- A rotary union feeds air and signals to a robot's turning tool. Its outer ring must stand still, and this piece holds it.
- Datum: a flat face on the robot's wrist, with an M6 thread 74 mm from the tool axis.
- The ring's lug faces it squarely, 48 mm away, with a 6.6 mm hole on the same line. One M6 screw passes through lug and stay into the thread.
- Load: allow 3 N m of drag from the union, so 40 N sideways at the lug, in either direction.
- Room: the nearest neighbour is a round case, 22 mm from the screw's line.
- Splashed in cleaning.
- 500 a year.

One screw already runs from lug to wrist, so the stay can be a plain spacer round it: 48 mm long, with a 6.6 mm bore. It is faced and drilled from 12 mm bar in 6061-T6, which withstands the splashes bare.

The 12 mm outside leaves a wall of 2.7 mm. The drag bends the stay with 40 × 48 = 1,920 N mm, or about 12 MPa. Clamping is the greater load: 8 kN from the screw on the chamfered end face of 61 mm² is 131 MPa, under half the alloy's yield of some 275. The stay also clears the case beside it by 16 mm.

The model, in FreeCAD:

```python
"""Union stay."""

import FreeCAD as App
import Part
from FreeCAD import Vector

CLEAR = {3: 3.4, 4: 4.5, 5: 5.5, 6: 6.6, 8: 9, 10: 11, 12: 13.5, 16: 18}  # ISO 273
WRIST_LENGTH = 190
J6_CASE_X = 146
STAY_D = 12
UNION_LUG = (-12, -4)

length = WRIST_LENGTH - UNION_LUG[1] - J6_CASE_X
edge = 0.5

stay = Part.makeCylinder(STAY_D / 2, length)
stay = stay.makeChamfer(edge, [e for e in stay.Edges if isinstance(e.Curve, Part.Circle)])
bore = Part.makeCylinder(CLEAR[6] / 2, length + 2, Vector(0, 0, -1))

result = stay.cut(bore)
Part.show(result)
```
